- Closes the open back of a camera gimbal's arm, over a small motor and its cables, and keeps fingers and dust out.
- Datum: the motor's axis, on the arm's flat rear rim.
- The arm's outline is round below, 6.8 mm in radius. Above the axis it narrows to 8.6 mm wide at 6.4 mm up, then to 7.8 mm at its square top, 17.9 mm up.
- The rim is 0.8 mm wide. Inside it the tray is 3.4 mm deep; motor and cables fill most of that.
- The arm swings 20° either way about a vertical axis 15.3 mm ahead of the rim. A fixed wall stands 22.5 mm behind that axis. Two fixed ribs stand nearer, 8.2 mm to either side and from 17.2 mm behind the axis; their tops lie 4.8 mm below the motor's axis.
- No load but a fingertip. It is fitted by hand, after the cables, and every gram is turned by a small motor.
- 500,000 a year.

This is a lid on a moving arm, so it should be thin and find its own place while the glue sets. I mould it in glass-filled PBT, which stays flat at 0.8 mm, in a simple two-plate mould.

The plate follows the arm's outline exactly, so no edge stands out. A 0.3 mm chamfer runs round the outer face.

On the inside a lip 0.5 mm high and 0.8 mm wide stands 0.85 mm in from the edge. It drops inside the 0.8 mm rim with 0.05 mm of play, which centres the cover without a jig. The lip takes only 0.5 of the tray's 3.4 mm and leaves the middle free for cables.

The outer face lies 15.3 + 0.8 = 16.1 mm behind the swing axis. Swung 20°, its far corner comes to about 17.5 mm, well short of the wall at 22.5 mm. The ribs are closer: their nearest corners lie √(8.2² + 17.2²) = 19.1 mm from the swing axis, and no point of the cover lies further from it than √(16.1² + 6.8²) = 17.5 mm, so about 1.6 mm stays free.

The model, in CadQuery:

```python
"""Pan cover. z points up; the motor's axis runs along y at x = 0, z = 16, the arm's rim lies at y = -42.2, and the cover's outer face looks to +y."""

from math import atan2, hypot, tan
import cadquery as cq

SKIN = 0.8  # the plate, its lip and the arm's rim
TILT_AT = (0, -64.5, 16)
EAR_R = 6.8
PAN_BACK_Y = -42.2
PAN_CUP_Z = 29.2


def whole(half):
    """An outline from its left half."""
    return [*half, *[(-p[0], *p[1:]) for p in reversed(half)]]


def outline(plane, points, inset=0):
    """A closed wire on the workplane through a polygon of (x, y, corner radius), with its edges moved in by inset."""
    corners = [cq.Vector(x, y) for x, y, _ in points]
    bends = []
    for k, corner in enumerate(corners):
        u, v = (corner - corners[k - 1]).normalized(), (corners[(k + 1) % len(corners)] - corner).normalized()
        turn = atan2(u.cross(v).z, u.dot(v))
        corner = corner + cq.Vector(0, 0, 1).cross(u + v) * (inset / (1 + u.dot(v)))
        radius = max(points[k][2] - (inset if turn > 0 else -inset), 0.2)
        run = radius * tan(abs(turn) / 2)
        bend = [corner - u * run, corner + (v - u).normalized() * (hypot(radius, run) - radius), corner + v * run]
        bends.append([(p.x, p.y) for p in bend])
    wire = plane.moveTo(*bends[-1][-1])
    for first, middle, last in bends:
        wire = wire.lineTo(*first).threePointArc(middle, last)
    return wire.close()


def upright(start, end, inset=0):
    """The pan arm from behind: the roll motor's ring and the stem above it."""
    z = TILT_AT[2]
    points = whole([(EAR_R, z - EAR_R, EAR_R - 0.05), (EAR_R, z + 3, EAR_R), (4.3, z + 6.4, 2), (3.9, PAN_CUP_Z + 4.7, 1.5)])
    return outline(cq.Workplane("XZ", origin=(0, start, 0)), points, inset).extrude(start - end)


cover = upright(PAN_BACK_Y, PAN_BACK_Y + SKIN).faces(">Y").edges().chamfer(0.3)
lip = upright(PAN_BACK_Y - 0.5, PAN_BACK_Y, SKIN + 0.05).cut(upright(PAN_BACK_Y - 0.5, PAN_BACK_Y, 2 * SKIN + 0.05))

result = cover.union(lip)
```
